This part ends a push rod's conduit at the root of a finger. The rod, 2 mm thick, goes on from here through a row of eyelets.

All from the rod's axis, with y toward the wrist:
- The first eyelet ends at y 2.
- A nylon clip holds the part. Its channel is 7.7 mm wide, runs from y 6 to 21, and has its floor 7.6 mm and the top of its walls 1.5 mm below the axis. Seen from the fingertip with the floor down, the left side of the channel is open between y 10 and 17, out to 7.4 mm from the axis.
- Across that opening lies a 1.5 mm pin, 5.7 mm aside of the axis and 4.5 mm below it.
- The conduit's fitting has an M5 thread 4 mm long. Behind it the neck is 6.6 mm across for 2.6 mm, then widens to 8 mm over the next 0.5 mm.
- Pull toward the wrist: 25 N, at peak 37 N.

Make 750 a year.

An M5 thread in a part under 8 mm wide wants metal, so I mill it from 6061 bar and anodise it. The body is 7.4 mm wide, which leaves 1.2 mm of wall round the thread.

It runs from y 3 to 18. The front end stops 1 mm short of the first eyelet, so the pushed rod has almost no free length there in which to buckle. The rear end lies 3 mm inside the clip, so that the fitting's narrow neck is in the channel and its 8 mm body begins behind it. The cone between the two starts 0.4 mm inside the clip, but clears the walls by 0.3 mm a side, since they end below its widest part.

A toe on one side fills the clip's opening with 0.15 mm to spare at each end. Its top, 5.25 mm below the axis, just meets the pin, and a 2.2 mm fillet joins it to the body.

The thread is 6 mm deep, in a hole of 8 mm. From there a 2.5 mm bore guides the rod, with a 0.4 mm lead-in at the front. Between the fitting's thread and this bore the rod is free for 4 mm, which is only twice its thickness and too short to buckle.

The part in build123d (millimetres):

```python
"""Root block."""

from build123d import *

Y = Vector(0, 1, 0)
CUT = Mode.SUBTRACT
COARSE = {2: 0.4, 3: 0.5, 4: 0.7, 5: 0.8, 6: 1.0, 8: 1.25}  # ISO 261
EYELET_BORE = 2.5
CLIP_X = (-7.4, 6)
CLIP_Y = (6, 21)
CLIP_FLOOR = -7.6
CLIP_POST = 4
CLIP_PIN = (-5.7, -4.5)
CLIP_PIN_D = 1.5
CLIP_PLAY = 0.15
TOE_Y, TOE_FILLET = (CLIP_Y[0] + CLIP_POST + CLIP_PLAY, CLIP_Y[1] - CLIP_POST - CLIP_PLAY), 2.2
NOZZLE_Y, NOZZLE_W = (3, 18), 7.4


def boss(d, start, along, length, mode=Mode.ADD):
    add(Solid.make_cylinder(d / 2, length, Plane(Vector(start), z_dir=along)), mode=mode)


def bore(d, start, along, length, lead=0.0):
    """A hole from its mouth, with a lead-in or countersink of 45 degrees."""
    boss(d, start, along, length, CUT)
    if lead:
        add(Solid.make_cone(d / 2 + lead, d / 2, lead, Plane(Vector(start), z_dir=along)), mode=CUT)


def tapped(d, start, along, thread, drilled):
    """A blind thread at its major diameter, with the tap drill's hole beyond it."""
    bore(d, start, along, thread)
    bore(d - COARSE[d], start, along, drilled)


def outline(points, radius=0.0):
    """A polygon with rounded corners; a third number gives a corner its own radius."""
    face = Face(Wire.make_polygon([p[:2] for p in points]))
    for p in points:
        if r := p[2] if len(p) > 2 else radius:
            face = face.fillet_2d(r, [face.vertices().sort_by_distance((*p[:2], 0))[0]])
    return face if face.normal_at().Z > 0 else -face


NOZZLE_THREAD, NOZZLE_DRILL, NOZZLE_LEAD = 6, 8, 0.4


def root_block_section(toe=False):
    r, end, top = NOZZLE_W / 2, CLIP_X[0] + 0.6, CLIP_PIN[1] - CLIP_PIN_D / 2
    flank = [(-r, top, TOE_FILLET), (end, top), (end, CLIP_FLOOR)] if toe else [(-r, CLIP_FLOOR)]
    return outline([(r, CLIP_FLOOR), (r, r, r - 0.1), (-r, r, r - 0.1), *flank])


with BuildPart() as part:
    for toe, (start, end) in enumerate((NOZZLE_Y, TOE_Y)):
        with BuildSketch(Plane.XZ.offset(-start)):
            add(root_block_section(toe))
        extrude(amount=end - start, dir=Y)
    tapped(5, (0, NOZZLE_Y[1], 0), -Y, NOZZLE_THREAD, NOZZLE_DRILL)  # M5 port of the push-in fitting
    bore(EYELET_BORE, (0, NOZZLE_Y[0], 0), Y, NOZZLE_Y[1], NOZZLE_LEAD)

result = part.part
```
